A drone's folding leg hangs between two upright cheeks. This part joins the cheeks to the belly plate, once on each side of the leg's pivot.

Datum: the belly plate's surface, directly under the pivot; x away from the pivot, y along its axis.

- M2.5 screws into the belly at (8, ±10.5) mm
- Belly plate and cheeks are carbon/epoxy; on the outer side the plate ends at x = 12.5 mm
- Cheeks' inner faces at y = ±11 mm, with M2.5 clearance holes at x = 16, height 3.5 mm; nearer the pivot than x = 12.5 mm the cheeks arch 8 mm above the belly
- The leg's socket lies 7 mm above the belly when folded and must come to rest on this part
- Hard landing: 931 N towards the belly on the outer side, 631 N away from it on the inner, both at x = 16
- Outdoor use
- 12,000 a year, one shape for both sides

The pull on the inner side governs. The block pries about its edge at x = 5.25 mm, so each belly screw carries 631 × 10.75 / 2.75 / 2 = 1,230 N. Threads and a thin foot under that load call for metal, and I mill the block from 6061-T6 bar and have it anodised, because bare aluminium corrodes against carbon in the wet.

The foot is 4 mm thick and 27 mm wide. At its screw line it sees 631 × 8 = 5,050 N mm on 58 mm³, or 88 MPa, well below the alloy's 276 MPa yield. On the outer side the push bends the foot over the plate's edge: 931 × 3.5 = 3,260 N mm on 58.7 mm³, or 56 MPa. The 2.5 mm screw heads end at 6.5 mm, just below the folded socket.

Beyond x = 13 mm the nose rises to 7 mm, where the socket rests. It is 22 mm wide to fit between the cheeks. Each side has an M2.5 thread 5 mm deep, in a hole drilled to 7 mm. Inner corners have a 1.9 mm radius, which a 3.175 mm cutter can follow.

The part in FreeCAD (millimetres):

```python
"""Leg block."""

import math

import FreeCAD as App
import Part
from FreeCAD import Vector

THREAD, THREAD_PITCH = 2.5, 0.45  # M2.5 throughout
TAP_DRILL = THREAD - THREAD_PITCH
CLEAR_D = 2.7
HUB_GAP = 22  # between the cheeks
CLAMP_W, CLAMP_T, CLAMP_SCREWS = 27, 5.5, 21
OUTER_CLAMP_X = 92
SOCKET_W = 22
LEG_X, LEG_RISE = 84, 18  # the pivot
BLOCK_H = LEG_RISE - SOCKET_W / 2  # the folded leg's socket stops on the outer block
BLOCK_FOOT, BLOCK_FOOT_H = OUTER_CLAMP_X - LEG_X, 4
BLOCK_STEP, BLOCK_NOSE, BLOCK_NOSE_END = 13, 16, 19
BLOCK_THREAD, BLOCK_DRILLED, BLOCK_CORNER_R = 5, 7, 1.9


def leg_block_outline():
    back, front = BLOCK_FOOT - CLAMP_T / 2, BLOCK_FOOT + CLAMP_T / 2
    foot_y, nose_y = CLAMP_W / 2, HUB_GAP / 2
    r = BLOCK_CORNER_R
    mid = r * (1 - math.sqrt(0.5))
    nose = Part.makePolygon([
        Vector(front + r, -nose_y, 0),
        Vector(BLOCK_NOSE_END, -nose_y, 0),
        Vector(BLOCK_NOSE_END, nose_y, 0),
        Vector(front + r, nose_y, 0),
    ])
    foot = Part.makePolygon([
        Vector(front, nose_y + r, 0),
        Vector(front, foot_y, 0),
        Vector(back, foot_y, 0),
        Vector(back, -foot_y, 0),
        Vector(front, -foot_y, 0),
        Vector(front, -nose_y - r, 0),
    ])
    left, right = [
        Part.Arc(
            Vector(front + r, side * nose_y, 0),
            Vector(front + mid, side * (nose_y + mid), 0),
            Vector(front, side * (nose_y + r), 0),
        ).toShape()
        for side in (1, -1)
    ]
    return Part.Face(Part.Wire(nose.Edges + [left] + foot.Edges + [right]))


outline = leg_block_outline()
block = outline.extrude(Vector(0, 0, BLOCK_H))
# The foot is lower, so that its screws' heads lie under the socket
block = block.cut(Part.makeBox(2 * BLOCK_STEP, 2 * CLAMP_W, BLOCK_H, Vector(-BLOCK_STEP, -CLAMP_W, BLOCK_FOOT_H)))
holes = []
for side in (1, -1):
    holes.append(Part.makeCylinder(CLEAR_D / 2, BLOCK_H + 2, Vector(BLOCK_FOOT, side * CLAMP_SCREWS / 2, -1)))
for side in (1, -1):
    mouth, inward = Vector(BLOCK_NOSE, side * HUB_GAP / 2, BLOCK_H / 2), Vector(0, -side, 0)
    holes.append(Part.makeCylinder(THREAD / 2, BLOCK_THREAD, mouth, inward))
    holes.append(Part.makeCylinder(TAP_DRILL / 2, BLOCK_DRILLED, mouth, inward))
for hole in holes:
    block = block.cut(hole)

result = block.removeSplitter()
Part.show(result)
```
